Behind the door of a 1000 V DC box, this cover keeps hands off the devices while their status windows stay readable; 20,000 a year. Take its hinge axis as datum, X across the box and Z outward. It turns in two 6.25 mm bores, 3.4 mm long, whose inner faces are 181.6 mm apart. Its free side can rest at Z -14.5 on a ledge 110 mm long that starts at X 162, and on corner posts beyond X 155.5 and Y ±93.5. The ledge is only 2 mm wide, up to the box's wall. Its side wall runs on down from its edge, leaning 1° toward the hinge; over the middle 25 mm this edge is bevelled, 1.9 mm across and 5 mm down. A switch knob reaches Z -16.7, and the closed door's inside is at Z 11. Two terminal screws at X 1, Y ±30 must be in a screwdriver's reach while the cover is open. Swung right round, it may lie on the knuckles of the door's hinge, whose crowns are at X -27.5, Z -5. It must open at least 90° without tools, stay shut by itself and take a 100 N push.

Readable and tough means clear PC V0, injection moulded and polished. A flat sheet would sag, so it is a tray: a 3 mm pane with a rim, 19.5 mm deep in all, standing on ledge and posts. The pane's underside is 18.7 mm in front of the knob, and I estimate about 6 mm of sag at 100 N.

The hinge edge has no full rim, so a 5 mm high rib stiffens it. Further ribs tie the 6 mm trunnions into the tray. The corners beside them remain the weak spot when the open guard is pulled.

The catch is a spring leg in one piece with the pane. Its nose lies deeper than the hinge axis, so on its way out it swings toward the ledge's wall and must spring back by about 1.9 mm. With a leg 34.5 mm long and 2.4 mm thick at its root, the strain is 3 × 2.4 × 1.9 / (2 × 34.5²) = 0.6 %, which PC bears repeatedly.

The part in CadQuery (millimetres):

```python
"""Guard. Z = 0 is the foot of the rim and X = 0 the middle of the box; the hinge axis, the brief's datum, lies at X -77, Z 14.5."""

import cadquery as cq
from math import radians, tan

WIDTH = 190
HEIGHT = 220
JOINT = 109  # from the wall to the face where base and door meet
DRAFT = 1
PLAY = 0.25
SIDES = (1, -1)
LEDGE_X = 85
LEDGE_Z = JOINT - 5
HINGE_R = 4.5
GUARD_T, GUARD_RIM, GUARD_D = 3, 2.5, 19.5
GUARD_H, GUARD_LEFT, GUARD_RIGHT, FINGERS_W = 197, -70.5, 83.5, 42
GUARD_TOP = LEDGE_Z + GUARD_D
AXIS_X, AXIS_Z = -77, (GUARD_TOP + JOINT + HINGE_R) / 2  # wide open, the pane lies on the door's knuckles
PIVOT_Y = 92.5
PIVOT_T = 4
TRUNNION_D, CRANK_L, SPINE_L = 6, 25, 2 * PIVOT_Y - PIVOT_T - 4 * PLAY
SPINE_X, NOTCH_X, BRACE_L, BRACE_Z = AXIS_X - TRUNNION_D / 2 - PLAY, AXIS_X + 2, 60, 6
CATCH_W, CATCH_T, CATCH_DROP, TAB_H = 22, 2.5, 18, 5
NOSE_X = LEDGE_X - CATCH_DROP * tan(radians(DRAFT))
HOLDER_SCREW_Y = 30
HOLDER_TERMINALS = [(0, j * HOLDER_SCREW_Y) for j in SIDES]
ORIGIN = [(0, 0)]


def block(w, h, z0, z1, r=0, at=ORIGIN, taper=DRAFT):
    """A block with corners r that narrows from z0 to z1."""
    if taper < 0:  # widens instead, so it is drawn from its wide end
        grow = abs(z1 - z0) * tan(radians(-taper))
        w, h, r = w + 2 * grow, h + 2 * grow, r + grow if r else 0
        z0, z1 = z1, z0
    outline = cq.Sketch().rect(w, h)
    if r:
        outline = outline.vertices().fillet(r)
    one = cq.Workplane("XY", origin=(0, 0, z0)).placeSketch(outline).extrude(z1 - z0, taper=abs(taper)).val()
    return cq.Workplane("XY").pushPoints(at).eachpoint(lambda loc: one.moved(loc))


def lug(corners, width, ys, parting):
    """An XZ profile made wide along Y, its ends drafted both ways from Z = parting."""
    tip = width / 2 / tan(radians(DRAFT))
    ends = (
        cq.Workplane("YZ")
        .polyline([(-width / 2, parting), (0, parting - tip), (width / 2, parting), (0, parting + tip)])
        .close()
        .extrude(WIDTH, both=True)
    )
    one = cq.Workplane("XZ").polyline(corners).close().extrude(width, both=True).intersect(ends).val()
    return cq.Workplane("XY").pushPoints([(0, y) for y in ys]).eachpoint(lambda loc: one.moved(loc))


def under_guard():
    """The room under the guard's rim, which rises to the axis beside the pivots."""
    axis = AXIS_Z - LEDGE_Z
    return (
        cq.Workplane("XZ")
        .polyline([(-WIDTH, -JOINT), (WIDTH, -JOINT), (WIDTH, 0), (GUARD_LEFT + 4, 0), (GUARD_LEFT + 1, axis), (-WIDTH, axis)])
        .close()
        .extrude(HEIGHT, both=True)
    )


def shell_block(wall, top):
    """The guard's outline, set in by wall, with a rounded top."""
    return (
        block(WIDTH - 2 * wall, GUARD_H - 2 * wall, 0, top, 4.5 - wall, [(GUARD_RIGHT - WIDTH / 2, 0)])
        .faces(">Z")
        .edges()
        .fillet(3.5 - wall)
    )


axis, pane = AXIS_Z - LEDGE_Z, GUARD_D - GUARD_T
guard = (
    shell_block(0, GUARD_D)
    .cut(shell_block(GUARD_RIM, pane))
    .cut(block(WIDTH, HEIGHT, axis, GUARD_D, at=[(SPINE_X - WIDTH / 2, 0)], taper=-DRAFT))
    .cut(block(40, 40, axis, GUARD_D, 1, [(GUARD_LEFT - 20, j * (SPINE_L / 2 + 20)) for j in SIDES], -DRAFT))  # room for the pivots
    .cut(block(12, 8, axis, GUARD_D, 2, [(NOTCH_X - 6, y) for _, y in HOLDER_TERMINALS], -DRAFT))  # way for a screwdriver
    .cut(under_guard())
    .union(block(TRUNNION_D, CRANK_L, axis, GUARD_D, at=[(AXIS_X, j * (SPINE_L - CRANK_L) / 2) for j in SIDES]))
)
length = CRANK_L + PIVOT_T
for j in SIDES:
    guard = guard.union(
        cq.Workplane("XZ", origin=(AXIS_X, j * (PIVOT_Y + PIVOT_T / 2), axis)).circle(TRUNNION_D / 2).extrude(j * length)
    )

# Ribs stiffen the hinge edge and carry each trunnion's load into the rim
gusset = [(AXIS_X, pane), (AXIS_X, axis - 2), (GUARD_LEFT + 4, BRACE_Z), (AXIS_X + CRANK_L, BRACE_Z), (AXIS_X + BRACE_L, pane)]
guard = (
    guard.union(block(GUARD_T, SPINE_L - 2, GUARD_D, GUARD_D + TAB_H, at=[(NOTCH_X + 2, 0)]))
    .union(lug(gusset, GUARD_RIM, [j * (SPINE_L / 2 - 2) for j in SIDES], pane))
    .union(block(GUARD_RIM, 9, pane, BRACE_Z + 0.5, at=[(GUARD_LEFT + 6, j * PIVOT_Y) for j in SIDES]))
    .union(block(4.5, FINGERS_W, 0, GUARD_T, 1, [(LEDGE_X - 0.75, 0)]))  # fingers that rest on the ledge
    .union(block(9, CATCH_W + 10, pane, 0, 2, [(GUARD_RIGHT - 5, 0)]))  # the rim runs on behind the catch
    .cut(block(18, CATCH_W + 5, 0, pane, 1, [(LEDGE_X + 0.5, 0)]))
)

# spring leg with a nose and its lead-in
x, tip = GUARD_RIGHT - 0.3, -CATCH_DROP - 5
catch = [(x - 0.1, pane), (x - CATCH_T, pane), (x - CATCH_T + 0.4, tip), (x - CATCH_T + 1.4, tip),
         (NOSE_X, -CATCH_DROP), (x + 0.3, 4 - CATCH_DROP)]
guard = (
    guard.union(lug(catch, CATCH_W, [0], GUARD_D))
    .union(block(2, CATCH_W + 8, GUARD_D, GUARD_D + TAB_H, at=[(GUARD_RIGHT - 4.5, 0)]))  # finger grip
    .union(block(5, 1.5, GUARD_D, GUARD_D + TAB_H, at=[(GUARD_RIGHT - 6.5, j * (CATCH_W / 2 + 3.5)) for j in SIDES]))
)

result = guard
```
